Two phases of a motor winding lie one round the other in each coil end, and need insulation between them.

- Copper of the inner phase ends at radius 58.0; that of the next begins at 58.6.
- Measured from the core's last slotted sheet, the slot liners end at 4 mm, the copper at 36 mm, and the casting's wall stands at 43.5 mm.
- The winding has four poles and runs from a 200 V class inverter.
- Insulation class F, 155 °C. The finished winding is laced and varnished.
- The barrier must close all round, with no straight path through a joint.
- Four pieces go round each of the two coil ends: 24,000 a year.

With only 0.6 mm between the copper, two layers must fit where pieces overlap. I use 0.25 laminate, PET film with aramid paper on both faces: a lap is then 0.5 thick.

Each piece covers one pole's 90° and 20° more, so neighbours lap by about 20 mm at this radius. That closes the joint against a straight path. The piece is a plain strip, 35 wide and about 112 long when flat, die-cut and rolled to an inner radius of 58.2.

The width runs from the liners' ends, 4 mm from the last sheet, to 39 mm. That is 3 mm past the copper, so a spark has to go round the edge, and 4.5 mm short of the casting's wall. The strip needs no holes or tabs, because lacing and varnish hold it.

The part in OpenSCAD (millimetres):

```openscad
/* Inner phase paper. Z is the axis that the strip is rolled about. In place it lies 0.2 mm off the winding's axis, square to the radius through the strip's middle, so that one end passes outside the next piece; z = 0 is the middle of the strip's width, 21.5 mm from the last slotted sheet. */

$fn = 360;

POLES = 4;
LINER_PROUD = 4;
COIL_END_L = 36;
// radii of each phase's coil ends
TIER_V = [58.6, 63.9];
TIER_W = [52.5, 58];
PAPER_T = 0.25;
PAPER_PROUD = 3;
PAPER_LAP = 20;
PAPER_W = COIL_END_L + PAPER_PROUD - LINER_PROUD;  // from the liners' ends to beyond the copper
PAPER_ARC = 360 / POLES + PAPER_LAP;
INNER_PAPER_R = (TIER_W[1] + TIER_V[0] - PAPER_T) / 2;

module paper() {
    rotate_extrude(angle = PAPER_ARC)
        translate([INNER_PAPER_R, -PAPER_W / 2])
            square([PAPER_T, PAPER_W]);
}

paper();
```
